Pupils must be able to open this lid of a four-cell battery box with a finger and no tool. It also has to stay shut when the robot falls. x and y run from the box's middle; heights from the box's mounting plane.

- Opening: side walls' inner faces at x = ±28.55 near the top, end walls' at y = ±29.5.
- Box rim: 20.1 high for |y| below 24, sloping to 17.6 at |y| = 27.5 and beyond. The lid should follow it.
- Each side wall has two windows, 5.6 wide and 2 high, centred at y = ±14.6, height 17.4.
- The −x wall has a notch 9.6 wide at y = 0, from height 18.6 up. Leads pass nearly 4 mm outside this wall.
- Cells' tops are at 17.0. A loose contact strip stands on the −x wall, |y| below 12.3, top at 15.7; it must not climb out. Nor must two more on the +x wall, |y| from 2.3 to 26.9, with the same top, or the two end contacts on the −x wall, whose solder tags at y = ±21.9 reach up to 18.3.
- Ribs on the side walls, beside the contacts, end at 16.2. The lid rests on the outermost, at |y| about 28.
- The controller's underside is at 22.8. Two nuts free it, and it is folded aside before the lid is opened.
- Needed: 10,000 a year.

The lid has to hold firmly on one side and let go on the other. It is a 1.4 mm ABS moulding, shaped to the box's rim, with four barbs that catch about 0.7 mm deep in the windows. The two at +x have square backs and act as the hinge. The two at −x have 45 degree backs, so they slide out when a finger lifts the tab between them. The tab is 9 mm wide and stands 3 mm out, short of the leads.

In a fall the cells push up. Two ribs underneath stop them after 0.5 mm, and two pads on top reach to 0.1 mm below the controller, which then backs the lid.

Two small keepers at −x end 0.6 mm above the loose contact strip and hold it down. The legs of the +x barbs end at the same height and hold down the two strips there. The end contacts' tags meet the lid's underside, at 18.7, after 0.4 mm.

The mould's parting follows the hump and steps down to each barb, so the barbs need no slides. The gate is at the tip of the tab.

CAD program (CadQuery, mm):

```python
"""Battery lid. In the box's coordinates; left is +x, right is -x. Four barbs catch 0.7 deep in the windows. The left pair is square-backed, and the lid tips up about it; the backs of the right pair are ramps."""

from math import atan2, radians, tan
import cadquery as cq

PLATE_T = 1.6
PAN_H = 2
NUT_H = 3.4
SHORT_POST = 20
TALL_POST = 30
DRAFT = 1
BASE_Z = PAN_H + NUT_H
BASE_TOP = BASE_Z + PLATE_T
END_PLAY = 0.1
PACK_Z = BASE_TOP + TALL_POST
BOX_W = 60
BOX_L = 62
BOX_WALL = 1.6
BOX_FLOOR = 2.7
BOX_END_H, BOX_HUMP_H, HUMP_TOP, HUMP_FOOT, HUMP_R = 17.6, 20.1, 24, 27.5, 3
FLANGE_T = 2.8
LATCH_W = 5.6
LATCH_Z = 17.4
LATCH_H = 2
CELL_D = 14.3
CELL_L = 50.3
CELL_PITCH = 14.6
CELL_Z = BOX_FLOOR + CELL_D / 2
CELL_YS = [CELL_PITCH * (k - 1.5) for k in range(4)]
BAY_X = BOX_W / 2 - BOX_WALL
LID_T, LID_PLAY, LID_LEG_T, LID_BARB, LID_RIB_T, CELL_PLAY = 1.4, 0.15, 1.2, 0.85, 1, 0.5
BARB_LAND, BARB_BACK, KEEPER_W, KEEPER_YS, PAD_T, PAD_L = 0.2, 45, 2.2, (-7, 7), 1.1, 42  # the back of the right barbs in degrees
LIFT_W, LIFT_OUT, LIFT_R = 9, 3, 1.5  # the lid's finger tab, which stands out of the right wall
LID_X = BAY_X  # the drafted walls stand 0.15 further out at the lid's height
FLOOR_Z = PACK_Z + FLANGE_T + SHORT_POST


def level(z):
    return cq.Workplane("XY", origin=(0, 0, z))


LID_SEAT, LATCH_TOP = BOX_END_H - LID_T, LATCH_Z + LATCH_H / 2
BARBS = [(1, LATCH_TOP - END_PLAY, LATCH_TOP - END_PLAY), (-1, LATCH_TOP, LATCH_TOP - LID_BARB / tan(radians(BARB_BACK)))]  # wall, and the heights of the back's root and tip


def hump(drop, bottom, half_length, half_width):
    """The box's top, lowered by drop, down to bottom; it reaches half_width to each side of the plane x = 0."""
    shift = drop * tan(atan2(BOX_HUMP_H - BOX_END_H, HUMP_FOOT - HUMP_TOP) / 2)
    half = [(half_length, bottom), (half_length, BOX_END_H - drop), (HUMP_FOOT - shift, BOX_END_H - drop), (HUMP_TOP - shift, BOX_HUMP_H - drop)]
    return (
        cq.Workplane("YZ")
        .polyline(half + [(-y, z) for y, z in half[::-1]])
        .close()
        .extrude(half_width, both=True)
        .edges("|X")
        .filter(lambda e: abs(e.Center().y) < HUMP_TOP + 0.1)
        .fillet(HUMP_R - drop)
        .edges("|X")
        .filter(lambda e: abs(abs(e.Center().y) - HUMP_FOOT + shift) < 0.01)
        .fillet(HUMP_R + drop)
    )


half_length = BOX_L / 2 - BOX_WALL
outside, inside = hump(0, LID_SEAT - 1, half_length, LID_X), hump(LID_T, 0, half_length + 1, BOX_W)
foot, pad = LID_SEAT + END_PLAY, FLOOR_Z - PACK_Z - BOX_HUMP_H - END_PLAY
lid = outside.cut(inside)

for side, root, tip in BARBS:
    leg = [(-LID_LEG_T, foot), (0, foot), (LID_BARB, tip - BARB_LAND), (LID_BARB, tip), (0, root), (0, BOX_HUMP_H - LID_T), (-LID_LEG_T, BOX_HUMP_H - LID_T)]
    barb = (
        cq.Workplane("XZ")
        .polyline([(side * (LID_X + x), z) for x, z in leg])
        .close()
        .extrude(LATCH_W / 2 - 2 * LID_PLAY, both=True)
    )
    for y in (-CELL_PITCH, CELL_PITCH):
        lid = lid.union(barb.translate((0, y, 0)))

# Keepers over the right wall's contact strip; the left legs keep the left wall's two strips down, and the lid itself the tags of the end contacts
keepers = (
    level(foot)
    .pushPoints([(LID_LEG_T / 2 - LID_X, y) for y in KEEPER_YS])
    .rect(LID_LEG_T, KEEPER_W)
    .extrude(BOX_HUMP_H - LID_T - foot)
)

# Two ribs keep the cells down
ribs = (
    level(BOX_HUMP_H - LID_T)
    .transformed(rotate=(180, 0, 0))
    .rarray(CELL_L / 2, 1, 2, 1)
    .rect(LID_RIB_T, 2 * CELL_YS[3] + LID_T)
    .extrude(BOX_HUMP_H - LID_T - CELL_Z - CELL_D / 2 - CELL_PLAY, taper=DRAFT)
)

# Two pads over those ribs reach up to the controller: they back it when a plug goes in, and back the lid in a fall
pads = (
    level(BOX_HUMP_H)
    .rarray(CELL_L / 2, 1, 2, 1)
    .rect(PAD_T, PAD_L)
    .extrude(pad, taper=DRAFT)
)

# A finger under this tab lifts the lid off its two right barbs
tab = (
    level(BOX_HUMP_H - LID_T)
    .center(-BOX_W / 2 - LIFT_OUT + LIFT_W / 2, 0)
    .rect(LIFT_W, LIFT_W)
    .extrude(LID_T)
    .edges("|Z")
    .fillet(LIFT_R)
)

result = lid.union(keepers).union(ribs).union(pads).union(tab)
```
